This piece turns the rotation of a fixed Tr40 x 8 screw into the travel of a rubber mill's bearing block, pushing with up to 20 kN while the screw turns and 90 kN while it rests, or 180 kN until a shear ring breaks, after which it must slide 12 mm further in. From the block's front face, its 94 mm pocket holds the ring, whose 60 mm middle shears out, at 40 mm depth; 12 mm cross dowels lie 11 mm deep, 45 above and below the axis, to stop rotation and draw the block back, and a level 5 mm grease way meets the pocket 8 mm deep. At the widest setting the piece must meet a post 12 mm in front of the block; the post has a 68 mm recess with the screw's collar 14 mm inside, and the thread ends 1 mm inside; 120 a year.

I make it of bronze CuSn12 to run on the steel screw. It is turned from cast tube, with flange and thread in one chucking.

- **Thread:** the nut is 64 mm long, including a 12 mm nose that enters the post and stops 2 mm short of the collar. At the widest setting 50 mm of thread engage, 6¼ turns. At rest the pressure is 90,000/(6.25 x π x 36 x 4) = 32 MPa, and twice that at overload. While the screw turns, under 20 kN, it is 7 MPa, which greased bronze on steel stands.
- **Push:** a 58 mm body bears on the middle of the ring.
- **Guidance:** the 93.9 mm flange is 38 mm long. After sliding in 12 mm it is still 2 mm short of the ring's rim.
- **Dowels:** two milled flats lie 0.1 mm inside them. Their shoulders draw the block back. The flats run out at the front, so the nut can slide in past the dowels.

A 5 mm cross hole, 20 mm behind the flange's front, meets the grease way.

The model, in FreeCAD:

```python
"""Nip nut."""

import math
import FreeCAD as App
import Part
from FreeCAD import Vector

SIDES = (-1, 1)
DOWEL_D = 12
BREAKER_STROKE = 12  # a front block gives way so far when its breaker ring shears, at the widest nip too
GREASE_HOLE = 5
NIP_THREAD = 40
NIP_PITCH = 8
NIP_ROOT_FLAT = 2.8
NIP_BORE = NIP_THREAD - NIP_PITCH
NUT_ROOT = NIP_THREAD + 1
NUT_D, NUT_BODY, NUT_L, NUT_FLANGE, NUT_NOSE = 94, 58, 52, 38, 12  # its nose reaches on into the post
NUT_GREASE = 8  # from the block's front
NUT_PIN_DEPTH = 11
NUT_PIN_Z = 45
NUT_FLAT, NUT_FLAT_L = NUT_PIN_Z - DOWEL_D / 2 - 0.1, BREAKER_STROKE + NUT_PIN_DEPTH + DOWEL_D / 2 + 0.3
NIP_TURNS = (NUT_L + NUT_NOSE) // NIP_PITCH + 2
NUT_MOUTH, NUT_MOUTH_L = NUT_ROOT + 1, 3  # countersinks take off the thread's thin ends


def outline(corners):
    """A closed wire in the XZ plane through corners (x, z)."""
    points = [Vector(x, 0, z) for x, z in corners]
    return Part.makePolygon(points + points[:1])


def turned(profile):
    """A profile of (diameter, z), revolved about z."""
    face = Part.Face(outline([(d / 2, z) for d, z in profile]))
    return face.revolve(Vector(0, 0, 0), Vector(0, 0, 1), 360)


def trapezoidal_groove(root, crest, start, turns):
    """A right-hand groove of 30 degrees, whose middle crosses +x at z = start."""
    mouth = crest + math.copysign(1, crest - root)
    half = NIP_ROOT_FLAT / 2, NIP_ROOT_FLAT / 2 + abs(mouth - root) / 2 * math.tan(math.radians(15))
    section = outline([(root / 2, -half[0]), (mouth / 2, -half[1]), (mouth / 2, half[1]), (root / 2, half[0])])
    path = Part.Wire(Part.makeLongHelix(NIP_PITCH, turns * NIP_PITCH, root / 2, 0))
    return path.makePipeShell([section], True, True).translated(Vector(0, 0, start))


def nip_nut_blank():
    return turned([(NUT_BODY, NUT_NOSE), (NUT_BODY, 0), (NUT_D - 0.1, 0), (NUT_D - 0.1, 1 - NUT_FLANGE), (NUT_D - 2.1, -NUT_FLANGE), (NUT_BODY, -NUT_FLANGE), (NUT_BODY, -NUT_L),
                   (NUT_MOUTH, -NUT_L), (NIP_BORE, NUT_MOUTH_L - NUT_L), (NIP_BORE, NUT_NOSE - NUT_MOUTH_L), (NUT_MOUTH, NUT_NOSE)])


def make_nip_nut():
    """Pushes the block through the breaker ring, and draws it back by the shoulders of its flats.

    z = 0 is the flange's front, 12 in front of the block's front face; z points at the post, and y up.
    """
    nut = nip_nut_blank()
    nut = nut.cut(trapezoidal_groove(NUT_ROOT, NIP_BORE, -NUT_L - NIP_PITCH, NIP_TURNS))
    nut = nut.cut(Part.makeCylinder(GREASE_HOLE / 2, NUT_D, Vector(-NUT_D / 2, 0, -BREAKER_STROKE - NUT_GREASE), Vector(1, 0, 0)))
    for s in SIDES:
        y = min(s * NUT_FLAT, s * NUT_D / 2)
        nut = nut.cut(Part.makeBox(NUT_D, NUT_D / 2 - NUT_FLAT, NUT_FLAT_L, Vector(-NUT_D / 2, y, -NUT_FLAT_L)))
    return nut


result = make_nip_nut()
Part.show(result)
```
